A toy's solar panel swings up on an arm and must stay at any angle. Design that arm. Datum: the lower bar's axis, x forward, z up, arm folded, sizes in mm.

- Both bars are 2.8 diameter plastic. The upper lies at x −34.4, z 6.3. A child snaps the arm on and off.
- Free width: 4.6 at the lower bar, 4.8 at the upper.
- Holding torque: over 3.1 N mm at the lower bar and 0.3 at the upper.
- The arm turns 260 degrees about the lower bar, the panel 156 about the upper; the arm stops the panel at both ends. Stops load the bars with 22 N.
- The panel's back is 3.0 from the upper bar's axis, but is open to the arm only over a length of 10, centred on the bar. Beyond that the roof of the panel's tray lies 1.8 from the axis. With the arm folded, the panel slopes 13.7 degrees, front end down.
- The chassis deck lies 5.1 below the lower bar, with an opening from x −14 to −6 that is free to 7.0 below.
- 200,000 a year, no separate fasteners.

Friction has to do a screw's work, so each end is an open clip moulded with the arm, in ABS.

A plain C-clip would have to be both strong and soft. Here a rigid hook takes the 22 N, and a separate tapered finger, behind a 1 mm slit, supplies the grip. Three flats bear on the bar, which spreads them by 0.3 mm. The lower finger is 8 mm long and 2.6 mm thick at its root; the upper is 9 mm and 1.85 mm. At a friction of 0.3 I estimate 6.3 and 2.8 N mm when new; ABS relaxes, so this needs testing after ageing.

The upper hook's radius is 2.85 mm, to clear the panel. The lower finger's root dips into the deck's opening. A heel on the knee stops the panel at one end of its turn, the arm's back at the other.

The beam is 4.4 mm wide and 3.5 mm high. Grooves 1.5 mm deep leave an I-section with a 1.4 mm web. It is moulded lying flat.

CAD program (CadQuery, mm):

```python
"""Link. An I-section with a clip at each end; the origin is the lower bar's axis, x points forward, y up (the brief's z), and the width lies along z."""

from math import atan2, cos, degrees, radians, sin, tan
import cadquery as cq

LEAD = 0.3
BAR_X, BAR_Z, BAR_D = 46.0, 15.5, 2.8  # the lower bar, x forward from the toy's rear axle and z up from the floor, and the diameter of both bars
MODULE_X, MODULE_Z, MODULE_SLOPE = 15.4, 25.2, 13.7  # middle of the panel's board, on its upper face, in the same frame, and the panel's slope with the arm folded
TILT_U, TILT_W = -2.9, -4.2  # the upper bar, from that middle, along the panel and square to it
LINK_W, LINK_H, LINK_KNEE_X = 4.4, 3.5, 23.0
KNEE_R = 4.0
GROOVE_H, GROOVE_DEPTH, GROOVE_END = 1.2, 1.5, 3.0
POCKET_D = 2.6  # cores out the knee
CLIP_PRESET, CLIP_LIPS, CLIP_LAND = (0.1, 0.2), 65, 0.1  # the lips' flats lie at this angle from the mouth
FINGER_TIP_T, SLIT_W = 1.15, 1.0
ARM_CLIP, TILT_CLIP = (3.2, 205, -2.05, 8.0, 2.6), (2.85, 180, -0.9, 9.0, 1.85)  # the hook's radius and back flat, the slit's place and length, the finger's root
HEEL = (-14.0, 4.0)  # on the knee, from the upper bar, along and across the line from knee to bar: the panel's tray meets it at the end of its turn
TILT_WINDOW_L = 10.0  # the opening in the tray's roof over the upper bar
MODULE_PLACE = cq.Location((MODULE_X, 0, MODULE_Z), (0, 1, 0), MODULE_SLOPE)
TILT_X, _, TILT_Z = (MODULE_PLACE * cq.Location((TILT_U, 0, TILT_W))).toTuple()[0]
CRANK = degrees(atan2(TILT_Z - BAR_Z, LINK_KNEE_X - TILT_X))
SIDES = (-1, 1)


def plate(*points):
    """A plate with these corners, as wide as the link."""
    return cq.Workplane("XY").polyline(points).close().extrude(LINK_W / 2, both=True)


def clip_seat(back, y):
    """The room for a bar that lies at y: three flats bear on it, and the mouth between two of them opens toward +x."""
    r = BAR_D / 2
    lips = radians(CLIP_LIPS)
    lip = r * cos(lips) + CLIP_LAND * sin(lips)
    gap = r * sin(lips) - CLIP_LAND * cos(lips)
    mouth = [(lip, gap), (lip + LEAD, gap), (lip + LEAD + 3, gap + 3 * tan(radians(25)))]
    seat = cq.Workplane("XY").circle(r + 0.15).extrude(LINK_W / 2, both=True)
    flat = cq.Workplane("XY").box(1, BAR_D, LINK_W, centered=(False, True, True)).translate((r, 0, 0))
    for angle in (CLIP_LIPS, back, -CLIP_LIPS):
        seat = seat.cut(flat.rotate((0, 0, 0), (0, 0, 1), angle))
    seat = seat.union(plate(*mouth[::-1], *((along, -half) for along, half in mouth)))
    return seat.translate((0, y, 0))


def clip_finger(back, slit, length, thickness):
    """The spring on the -y side of a clip, with the block that ties it to the beam."""
    inner = slit - SLIT_W / 2
    root, tip = inner - thickness, inner - FINGER_TIP_T
    limit = (
        cq.Workplane("XY")
        .box(40, 20, LINK_W)
        .translate((-20, 0, 0))
        .union(cq.Workplane("XY").circle(-tip).extrude(LINK_W / 2, both=True))
    )
    return (
        plate((2.6, -0.5), (0.6, -0.5), (-0.4, inner), (1 - length, inner), (1 - length, -1), (-length - 5.5, -1), (-length - 1.5, root), (0.2 - length, root), (-1, tip), (2.6, tip))
        .edges("|Z")
        .edges("<Y")
        .fillet(1.5)
        .intersect(limit)
        .cut(clip_seat(back, CLIP_PRESET[1]))
    )


knee, top = (LINK_KNEE_X - BAR_X, 0), (TILT_X - BAR_X, TILT_Z - BAR_Z)
crank = cq.Location((*top, 0), (0, 0, 1), 180 - CRANK)

# the beam, bent at the knee
half = LINK_H / 2
miter = half * tan(radians(CRANK / 2))
across = (half * sin(radians(CRANK)), half * cos(radians(CRANK)))
knee_upper, knee_lower = (knee[0] + miter, half), (knee[0] - miter, -half)
link = (
    plate((0, half), knee_upper, (top[0] + across[0], top[1] + across[1]), (top[0] - across[0], top[1] - across[1]), knee_lower, (0, -half))
    .edges("|Z")
    .edges(cq.selectors.NearestToPointSelector((*knee_upper, 0)))
    .fillet(KNEE_R - half)
    .edges("|Z")
    .edges(cq.selectors.NearestToPointSelector((*knee_lower, 0)))
    .fillet(KNEE_R + half)
)
link = link.union(plate((0, 0), (-1, ARM_CLIP[0] - 0.2), (-5, LINK_H / 2 - 0.1)))
heel = plate((0, 0), (-0.5, TILT_CLIP[0] - 0.1), (-TILT_WINDOW_L / 2, 2.4), HEEL, (HEEL[0] - 4.5, -1.6), (HEEL[0], -1))
link = link.union(heel.val().moved(crank))

# the clips
for place, (hook_r, back, slit, length, thickness) in ((cq.Location(), ARM_CLIP), (crank, TILT_CLIP)):
    hook = cq.Workplane("XY").circle(hook_r).extrude(LINK_W / 2, both=True)
    room = plate((-1.1, 0), (-1.1, slit), (1 - length, slit), (1 - length, -6), (4, -6), (4, 0))
    seat = clip_seat(back, -CLIP_PRESET[0])
    finger = clip_finger(back, slit, length, thickness)
    slot = (
        cq.Workplane("XY")
        .moveTo(-(length + 0.6) / 2, slit)
        .slot2D(length - 0.6, SLIT_W)
        .extrude(LINK_W / 2, both=True)
    )
    link = (
        link.union(hook.val().moved(place))
        .cut(room.val().moved(place))
        .cut(seat.val().moved(place))
        .union(finger.val().moved(place))
        .cut(slot.val().moved(place))
    )

# the grooves and the knee's pockets
groove_l = BAR_X - LINK_KNEE_X - GROOVE_END + 1
for s in SIDES:
    side = cq.Workplane("XY", origin=(0, 0, s * LINK_W / 2))
    groove = side.moveTo(-GROOVE_END - groove_l / 2, 0).slot2D(groove_l, GROOVE_H).extrude(GROOVE_DEPTH, both=True)
    pocket = side.moveTo(knee[0] - 0.3, -0.3).circle(POCKET_D / 2).extrude(GROOVE_DEPTH, both=True)
    link = link.cut(groove.union(pocket))

result = link
```
